- Sacrificial surface under the sheets that an engraving machine cuts. The cutter may run into it, and members replace it when it is worn.
- Datum: the corner where two edge stops meet on the bed; x right, y to the rear.
- The stops lie along the left and front edges and are 8.5 mm high. They must also locate sheets only 0.5 mm thick without standing above them.
- The bed is flat, with T-slots for M6 nuts along y, 8.2 mm wide at a pitch of 36 mm. One of them lies at x 289.
- The cutter reaches x 0 to 470 and y up to 397.
- Sheets of up to 400 x 350 mm are held with double-sided tape, which must come off cleanly.
- Load: 200 N. 60 a year, plus spares.

Tape needs a hard, smooth face that doesn't tear when it is peeled, and the cutter needs something harmless to run into. Phenolic laminate gives both and stays flat. Bare fibreboard would lose fibres with each strip of tape.

The thickness follows from the stops: 8.5 - 0.5 = 8 mm, which brings the thinnest sheet level with their tops. Laminate as sold can be 0.5 mm off at this thickness, which would bury the stops or leave them proud, so the board is made of 10 mm laminate, 9.5 mm at the thinnest, and ground to 8 ±0.1 mm. Both faces lose the same, so that it stays flat, and a fine belt leaves the top smooth for the tape. On tape 0.1 mm thick, the thinnest sheet then ends 0 to 0.2 mm above the stops, and they still catch 0.3 to 0.5 mm of its edge. The board rests flat on the bed and bridges gaps of only 8.2 mm, so 200 N doesn't bend it.

It measures 480 x 460 mm. That holds the largest sheet with 80 mm to spare in x. The width follows from the cutter's reach: a board of 450 mm would hold the sheets too, but it would end 20 mm short of that reach, and a stray program could score the bare bed there. At 480 mm it runs 10 mm past. In y it runs 63 mm past the cutter's reach, and this strip takes the only fixing: a 6.6 mm hole at x 289, y 442, over a T-slot. The screw's head stands there where the cutter never comes.

The two stops locate the board, so one M6 screw is enough and a change takes a minute. Outline and hole are routed from the ground sheet.

The model, in OpenSCAD:

```openscad
// Spoil board.

$fn = 96;

WIDTH = 1055;
BAR = 25;                                   // 25 series profile, slot 6
HALF = BAR / 2;
BAY = 220;                                  // clear width of the control bay
X_MID = BAR + BAY + HALF;
X_RIGHT = WIDTH - HALF;
CENTRE = (X_MID + X_RIGHT) / 2;
T_PITCH = 36;
X_RANGE = [-80, 390];
HEAD_X = 495;
SPOIL = [480, 460, 8];                      // 10 wider than the cutter's reach in x
SPOIL_AT = [HEAD_X + X_RANGE[0], 95];
SPOIL_SCREW = [CENTRE + 1.5 * T_PITCH, 537];
CLEAR_M6 = 6.6;
eps = 0.01;

difference() {
    cube(SPOIL);
    translate([SPOIL_SCREW[0] - SPOIL_AT[0], SPOIL_SCREW[1] - SPOIL_AT[1], -eps])
        cylinder(d = CLEAR_M6, h = SPOIL[2] + 2 * eps);
}
```
